Round parts, 21 to 25 mm in diameter with their axes vertical, are gripped between two of these, one on each jaw of an air gripper. Datum: centre of the jaw's nose face.

- Nose: tongue 8.5 mm wide, 15.9 mm high and 2.5 mm long, with M4 threads 4 mm above and below centre, 9 mm deep.
- The part's axis lies 29.98 mm behind the nose face with the jaw open, and 25.94 mm closed.
- The grip's middle is 26 mm below the datum.
- The housing comes within 2.69 mm behind the nose face when closed. Its underside is 13.5 mm below the datum, and air fittings start 12 mm above.
- Grip force: up to 355 N.
- Low mass matters on the robot arm.
- 2,000 a year.

The gripped part sits under the housing, while the jaw ends in front of it. That calls for an L: a leg 7 mm thick down the front and a foot 12 mm high reaching 23.5 mm inward.

A 120° vee, 4 mm deep, centres the round. A 25 mm part needs its root 14.4 mm from the axis, and the open jaw gives 15.5 mm; for 21 mm it is 12.1 mm against 11.4 mm closed.

Aluminium 6061-T6, milled and anodised, is strong enough. At the lower screw, 355 × 22 = 7.8 N·m over some 245 mm³ gives 32 MPa. The 38.5 mm width provides that section.

A slot 8.55 mm wide and 2 mm deep fits over the tongue, so the finger can't turn and the screws only pull. It leaves 0.7 mm to the housing when closed. The heel is bevelled 8.5 mm.

The model, in FreeCAD:

```python
"""Finger. Origin under the middle of its outer face; the foot points toward +y."""

import math
import FreeCAD as App
import Part
from FreeCAD import Vector

M4_CLEAR = 4.5
BODY_Z = 26.5  # joint of the housing's body and cover, above the finger soles; the jaw's way runs SLOT_H up and CHANNEL_H down from it
SLOT_H = 13.5
CHANNEL_H = 2.5
TONGUE_W = 8.5
JAW_Z = BODY_Z + (SLOT_H - CHANNEL_H) / 2
FINGER_SCREW_PITCH = 8
FINGER_W, FINGER_H, FINGER_T, FINGER_SLOT_DEEP = 38.5, 40, 7, 2
FOOT_H, FOOT_L, HEEL, FINGER_EDGE = 12, 23.5, 8.5, 0.4
FINGER_SLOT_W, FINGER_SLOT_END, FINGER_SLOT_R = TONGUE_W + 0.05, 20, 3.5  # lower end
VEE_DEEP, VEE_ANGLE = 4, 120  # its flanks centre rounds of 20 to 26.5
FINGER_SCREW_Z = [JAW_Z + side * FINGER_SCREW_PITCH / 2 for side in (1, -1)]

vee = VEE_DEEP * math.tan(math.radians(VEE_ANGLE / 2))
profile = [(HEEL, 0), (FOOT_L, 0), (FOOT_L, FOOT_H), (FINGER_T, FOOT_H), (FINGER_T, FINGER_H), (0, FINGER_H), (0, HEEL), (HEEL, 0)]
wire = Part.makePolygon([Vector(-FINGER_W / 2, y, z) for y, z in profile])
finger = Part.Face(wire).extrude(Vector(FINGER_W, 0, 0))

top = [e for e in finger.Edges if abs(e.CenterOfMass.z - FINGER_H) < 1e-4]
outer = [e for e in finger.Edges if abs(e.CenterOfMass.y) < 1e-4 and abs(abs(e.CenterOfMass.x) - FINGER_W / 2) < 1e-4]
finger = finger.makeChamfer(FINGER_EDGE, outer + top)

# Slot for the jaw's tongue
slot = Part.makeBox(
    FINGER_SLOT_W, FINGER_SLOT_DEEP, 2 * (FINGER_H - FINGER_SLOT_END),
    Vector(-FINGER_SLOT_W / 2, FINGER_T - FINGER_SLOT_DEEP, FINGER_SLOT_END),
)
corners = [e for e in slot.Edges if abs(e.CenterOfMass.z - FINGER_SLOT_END) < 1e-4 and abs(e.CenterOfMass.x) > 1]
slot = slot.makeFillet(FINGER_SLOT_R, corners)

# Gripping vee
wire = Part.makePolygon([Vector(-vee, FOOT_L, 0), Vector(0, FOOT_L - VEE_DEEP, 0), Vector(vee, FOOT_L, 0), Vector(-vee, FOOT_L, 0)])
grip = Part.Face(wire).extrude(Vector(0, 0, FOOT_H))

holes = [Part.makeCylinder(M4_CLEAR / 2, FINGER_T + 2, Vector(0, -1, z), Vector(0, 1, 0)) for z in FINGER_SCREW_Z]

result = finger.cut([slot, grip] + holes).removeSplitter()
Part.show(result)
```
